Three small gears roll between a central gear and a fixed toothed ring, and carry a display ring round with them. The central gear has 9 teeth (shift +0.2) and the fixed ring 39 inner teeth (shift −0.2), both of module 0.8; each rolling gear's axis lies 9.6 mm from the centre. Heights are from the floor under them. A 4.0 mm pin comes down from the carrier, whose underside is at 3.1 mm, and ends at 1.4 mm. Below it sits a retaining head 5.2 mm across, from 0.2 to 1.4 mm, and the gear has to hang on this head. Each mesh carries about 1.1 N at worst, at some 20 rpm on the pin, dry and indoors. 300,000 a year.

The ring and the central gear leave room for (39 − 9) / 2 = 15 teeth. A shift of −0.2 offsets the central gear's +0.2 and matches the ring, so both meshes run at 9.6 mm. Three planets can be spaced equally, because 9 + 39 divides by three.

The gear is 2.6 mm wide, from 0.2 to 2.8 mm above the floor, and stays below the carrier. Its 4.2 mm bore runs on the pin with 0.2 mm of play.

A counterbore 6.2 mm across and 1.3 mm deep swallows the retaining head. The gear hangs on the shelf above it and needs no extra height for a fastener. Loads near 1 N at 20 rpm suit plain ABS without grease. The gear is injection moulded, parted at the counterbored face.

CAD program (build123d, mm):

```python
"""Planet. Z is up, from the gear's counterbored underside, which lies 0.2 above the floor."""

import math
from build123d import *

PLAY = 0.2  # on the diameter of a running peg
END_PLAY = 0.1
LEAD = 0.3
COARSE = 0.8
PRESSURE_ANGLE = 20
THINNING = 0.08  # each tooth, for backlash
PLANET = (COARSE, 15, -0.2)
PLANET_WIDTH = 2.6
PLANET_PIN_D = 4
PLUG_HEAD = (5.2, 1.2)


def sin(angle):
    return math.sin(math.radians(angle))


def cos(angle):
    return math.cos(math.radians(angle))


def tan(angle):
    return math.tan(math.radians(angle))


def polar(radius, angle, at=(0, 0)):
    return (at[0] + radius * cos(angle), at[1] + radius * sin(angle))


def pitch_radius(gear):
    return gear[0] * gear[1] / 2


def outline(points, radius=0):
    points = [Vector(*p) for p in points]
    if sum(a.cross(b).Z for a, b in zip(points, points[1:] + points[:1])) < 0:
        points.reverse()
    face = Face(Wire.make_polygon(points))
    return face.fillet_2d(radius, face.vertices()) if radius else face


def curved(*steps):
    """A closed outline: a point is reached by a line, a pair of points by an arc through the first."""
    here, edges = steps[0], []
    for step in (*steps[1:], steps[0]):
        if isinstance(step[0], tuple):
            edges.append(Edge.make_three_point_arc(here, *step))
            here = step[1]
        elif math.dist(here, step) > 1e-6:
            edges.append(Edge.make_line(here, step))
            here = step
    face = Face(Wire(edges))
    return face if face.normal_at().Z > 0 else -face


def teeth(gear, thinning=THINNING, shrink=0, addendum=1, dedendum=1.25):
    """Involute teeth, the first along X; shrink moves the whole outline inward."""
    module, count, shift = gear
    pitch = pitch_radius(gear)
    base = pitch * cos(PRESSURE_ANGLE)
    tip, root = pitch + module * (addendum + shift) - shrink, pitch - module * (dedendum - shift) - shrink
    thickness = module * (math.pi / 2 + 2 * shift * tan(PRESSURE_ANGLE)) - thinning - 2 * shrink

    def involute(radius):
        angle = math.acos(min(base / radius, 1))
        return math.tan(angle) - angle

    def half(radius):
        return math.degrees(thickness / 2 / pitch + involute(pitch) - involute(radius))

    while math.radians(half(tip)) * tip < 0.15 * module:
        tip -= 0.01
    foot = base if base > root + 0.15 else root
    middle, steps = (foot + tip) / 2, []
    for k in range(count):
        turn = 360 * k / count
        steps += [polar(root, turn - half(foot)), polar(foot, turn - half(foot)),
                  (polar(middle, turn - half(middle)), polar(tip, turn - half(tip))),
                  polar(tip, turn + half(tip)), (polar(middle, turn + half(middle)), polar(foot, turn + half(foot))),
                  polar(root, turn + half(foot))]
    return curved(*steps)


def pad(sketch, start, end, draft=0, on=Plane.XY, mode=Mode.ADD):
    """Extrudes a sketch from start to end, narrowing by the draft."""
    way = 1 if end > start else -1
    face = on.offset(start).location * (sketch if way > 0 else -sketch)
    return extrude(face, abs(end - start), dir=on.z_dir * way, taper=draft, mode=mode)


def turned(profile, at=(0, 0), on=Plane.XY, mode=Mode.ADD):
    """Revolves a profile of (radius, height) about the plane's normal."""
    place = on.location * Pos(*at)
    face = profile if isinstance(profile, Face) else outline(profile)
    return revolve(place * Rot(90, 0, 0) * face, Axis(place.position, on.z_dir), mode=mode)


def hole(diameter, start, end, at=(0, 0), draft=0, lead=LEAD, on=Plane.XY, mode=Mode.SUBTRACT):
    """A hole with a lead-in at its start."""
    radius = diameter / 2
    mouth = [(radius + lead, start), (radius, start + math.copysign(lead, end - start))] if lead else [(radius, start)]
    return turned([(0, start), *mouth, (radius - abs(end - start) * tan(draft), end), (0, end)], at, on, mode)


with BuildPart() as planet:
    pad(teeth(PLANET), 0, PLANET_WIDTH)
    hole(PLANET_PIN_D + PLAY, PLANET_WIDTH, 0)
    hole(PLUG_HEAD[0] + 1, 0, PLUG_HEAD[1] + END_PLAY, lead=0)

result = planet.part
```
